In a small robot's leg the hip servo stands above the knee servo, and nothing joins them yet. They need one piece on each side of the thigh, the same for left and right: 800 a year.

Positions are from the hip axis, in the side view:

- Hip servo, M2 threads: 13.5 forward and 30.5 down; 8 forward and 36 down; 8 back and 36 down.
- Knee servo, M2 threads in a sloping row: 2.0 forward and 45.2 down; 9.6 and 42.7; 17.2 and 40.2.
- Both servos' faces are flush, 15 mm from the leg's middle. Raised covers stand proud of them: on the hip servo down to 29 mm below the axis and 10.3 mm to either side of it, on the knee servo from 3.2 mm below the row of threads.
- The shin swings past with its inner faces 20 mm from the middle. M2 screw heads are 2 mm high.
- The two pieces together pass 1.8 N m.

All six threads lie in one plane, so a flat plate is enough: laser cut from 5052-H32, with no folds. The same piece fits either face of either thigh.

Between the servo faces and the shin there are 5 mm. A 1.5 mm plate and a 2 mm screw head leave 1.5 mm of running clearance.

The outline follows the screws with a 2.8 mm edge round the knee row, which stays 0.4 mm off the knee servo's cover. The upper edge passes below the hip servo's cover and rises in front of it to the first screw.

Each plate takes half of 1.8 N m. On the knee row, whose end screws are 16 mm apart, that is 900 / 16 = 56 N a screw, or 19 MPa on the hole's edge. The holes are 2.2 mm, enough to line up six screws in two servos. The plate also has two short slots between the servos.

The model, in build123d:

```python
"""Thigh plate."""

import math
from build123d import *

SHEET = 1.5
M2_CLEAR = 2.2
TIE_SLOT = (3.6, 1.6)
RAIL_Y = 13.5
RAIL_PITCH = 8
TAIL_X = 36
TAIL_Y = 8
RAIL_X = [6.5 + k * RAIL_PITCH for k in range(4)]
FLANGE_EDGE = 10.7
THIGH = 60
KNEE_TILT = 18


def outline(rounds):
    """A face inside tangents drawn anticlockwise from round to round: (x, y, radius), hollow if negative, a corner if 0."""
    lines, edges = [], []
    for (x0, y0, r0), (x1, y1, r1) in zip(rounds, rounds[1:] + rounds[:1]):
        a = math.atan2(y1 - y0, x1 - x0) - math.acos((r0 - r1) / math.hypot(x1 - x0, y1 - y0))
        out = Vector(math.cos(a), math.sin(a))
        lines.append((Vector(x0, y0) + out * r0, Vector(x1, y1) + out * r1))
    for (start, end), (onward, _) in zip(lines, lines[1:] + lines[:1]):
        edges.append(Edge.make_line(start, end))
        if (onward - end).length > 1e-6:
            edges.append(Edge.make_tangent_arc(end, end - start, onward))
    return Face(Wire(edges))


def holes(plane, points, d, deep=100):
    """Drills along the plane's normal, deep to either side of it."""
    with BuildSketch(plane) as drilled:
        with Locations(*points):
            Circle(d / 2)
    extrude(drilled.sketch, deep, both=True, mode=Mode.SUBTRACT)


def slots(plane, points, size=TIE_SLOT, angle=90, deep=100):
    """Cuts round-ended slots along the plane's normal."""
    with BuildSketch(plane) as cut:
        with Locations(*points):
            SlotOverall(*size, rotation=angle)
    extrude(cut.sketch, deep, both=True, mode=Mode.SUBTRACT)


def on_knee(x, y):
    """A point of the knee servo, on the thigh."""
    c, s = math.cos(math.radians(KNEE_TILT)), math.sin(math.radians(KNEE_TILT))
    return y * s - x * c, x * s + y * c - THIGH


THIGH_SCREWS = [(-RAIL_Y, -RAIL_X[3]), (-TAIL_Y, -TAIL_X), (TAIL_Y, -TAIL_X), *(on_knee(x, RAIL_Y) for x in RAIL_X[:3])]

edge = RAIL_Y - FLANGE_EDGE
shape = outline([(8.3, -35.8, 3.1), (-9.5, -31.5, -1.2), (-RAIL_Y, -RAIL_X[3], edge),
                 (*on_knee(RAIL_X[2], RAIL_Y), edge), (*on_knee(1, RAIL_Y), edge), (14, -44, -6)])
with BuildPart() as plate:
    extrude(shape, SHEET, dir=(0, 0, 1))
    holes(Plane.XY, THIGH_SCREWS, M2_CLEAR)
    slots(Plane.XY, [(-1.5, -39), (2.5, -39)])

result = plate.part
```
